The outer end of a pedal's barrel has to be shut against mud and water, yet a shop must be able to open it to adjust the bearing and close it again with a thumb. Measured inward from the barrel's end face, the bore is 16.7 mm across, with a recess 0.45 mm deep from 5.7 to 8.7 mm whose ends slope at 25 degrees, and a notch in the face, 0.8 mm deep and reaching 10 mm from the axis, admits a blade. Inside, an axle that doesn't turn with the barrel ends 1.6 mm below the face, and a hexagon 13.9 mm over its corners stands from 6.7 mm down; make 100,000 a year, in black.

It must spring in and out many times, so I mould it in polypropylene, with two slides in the tool for the barbs.

A skirt 8.5 mm long and 0.8 mm thick goes down the bore and clears the hexagon's corners by about 0.6 mm. Six slits, 6.8 mm long, turn it into spring fingers; the unslit root above them fills the bore.

Each finger has a barb 0.32 mm proud of the bore. Going in, a finger bends that much over about 4.75 mm, an estimated strain of 3% at the edges of its curve, which polypropylene should take. The barbs are ramped on both sides. The 25 degree ramp bears on the recess's slope and draws the head down onto the face, and it also lets the cap out again; a square ledge would not.

The head is 17.6 mm across, so the notch shows 1.2 mm beyond its rim. Its underside is 0.2 mm inside the bore, 1.4 mm clear of the axle.

The model, in FreeCAD:

```python
"""Dust cap."""

from math import radians, tan

import FreeCAD as App
import Part
from FreeCAD import Vector

BODY_Z1 = 120.7
CAP_BORE = 16.7
CATCH_Z = 115
CATCH_ANGLE = 25
CAP_D, CAP_HEAD, CAP_EDGE_R = 17.6, 0.8, 0.7
CAP_RING_D0, CAP_RING_D1, CAP_RING_DEPTH = 11.4, 14.8, 0.15  # the sunken band of its face
SKIRT_WALL, SKIRT_LENGTH, SKIRT_DRAFT, SKIRT_ROOT_R, CAP_FLOOR = 0.8, 8.5, 0.5, 0.4, 0.2  # the skirt's unslit root fills the bore
BARB_HEIGHT, BARB_LAND, BARB_PRELOAD, SLITS, SLIT_WIDTH, SLIT_LENGTH = 0.32, 0.3, 0.04, 6, 2, 6.8


def slope(angle):
    return tan(radians(angle))


def turned(points):
    """A solid about Z from an outline of (radius, z)."""
    outline = Part.makePolygon([Vector(r, 0, z) for r, z in points + points[:1]])
    return Part.Face(outline).revolve(Vector(0, 0, 0), Vector(0, 0, 1), 360)


def rounded(solid, point, radius):
    """The turned solid with its circular edge through (radius, z) filleted."""
    r, z = point
    edges = [e for e in solid.Edges
             if isinstance(e.Curve, Part.Circle) and abs(e.Curve.Radius - r) < 1e-5 and abs(e.Curve.Center.z - z) < 1e-5]
    return solid.makeFillet(radius, edges)


def cap_envelope():
    """The outside of the cap, the underside of its head on z = 0. The barb's ramp presses on the recess's ramp and draws the head down."""
    mouth, rim, foot = CAP_BORE / 2, (CAP_D / 2, CAP_HEAD), CATCH_Z - BODY_Z1 + BARB_PRELOAD / slope(CATCH_ANGLE)
    skirt, crest = mouth + foot * slope(SKIRT_DRAFT), foot - BARB_HEIGHT / slope(CATCH_ANGLE)
    ring = [(CAP_RING_D1 / 2, CAP_HEAD), (CAP_RING_D1 / 2 - 0.2, CAP_HEAD - CAP_RING_DEPTH), (CAP_RING_D0 / 2 + 0.2, CAP_HEAD - CAP_RING_DEPTH), (CAP_RING_D0 / 2, CAP_HEAD)]
    solid = turned([(0, -SKIRT_LENGTH), (skirt - 0.2, -SKIRT_LENGTH), (mouth + BARB_HEIGHT, crest - BARB_LAND), (mouth + BARB_HEIGHT, crest),
                    (skirt, foot + (mouth - skirt) / slope(CATCH_ANGLE)), (mouth, 0), (CAP_D / 2, 0), rim, *ring, (0, CAP_HEAD)])
    return rounded(solid, rim, CAP_EDGE_R)


inside = CAP_BORE / 2 - SKIRT_WALL
root = (inside - SKIRT_LENGTH * slope(SKIRT_DRAFT), -CAP_FLOOR)
hollow = rounded(turned([(0, -SKIRT_LENGTH), (inside, -SKIRT_LENGTH), root, (0, -CAP_FLOOR)]), root, SKIRT_ROOT_R)

# slits make spring fingers of the skirt
x, z0, z1 = CAP_BORE / 2 - 1.5, -SKIRT_LENGTH, SLIT_LENGTH - SKIRT_LENGTH
y0, y1 = SLIT_WIDTH / 2, SLIT_WIDTH / 2 - SLIT_LENGTH * slope(1)
section = Part.makePolygon([Vector(x, -y0, z0), Vector(x, y0, z0), Vector(x, y1, z1), Vector(x, -y1, z1), Vector(x, -y0, z0)])
slit = Part.Face(section).extrude(Vector(3, 0, 0))
slits = [slit.rotated(Vector(0, 0, 0), Vector(0, 0, 1), i * 360 / SLITS) for i in range(SLITS)]

result = cap_envelope().cut(hollow).cut(slits)
Part.show(result)
```
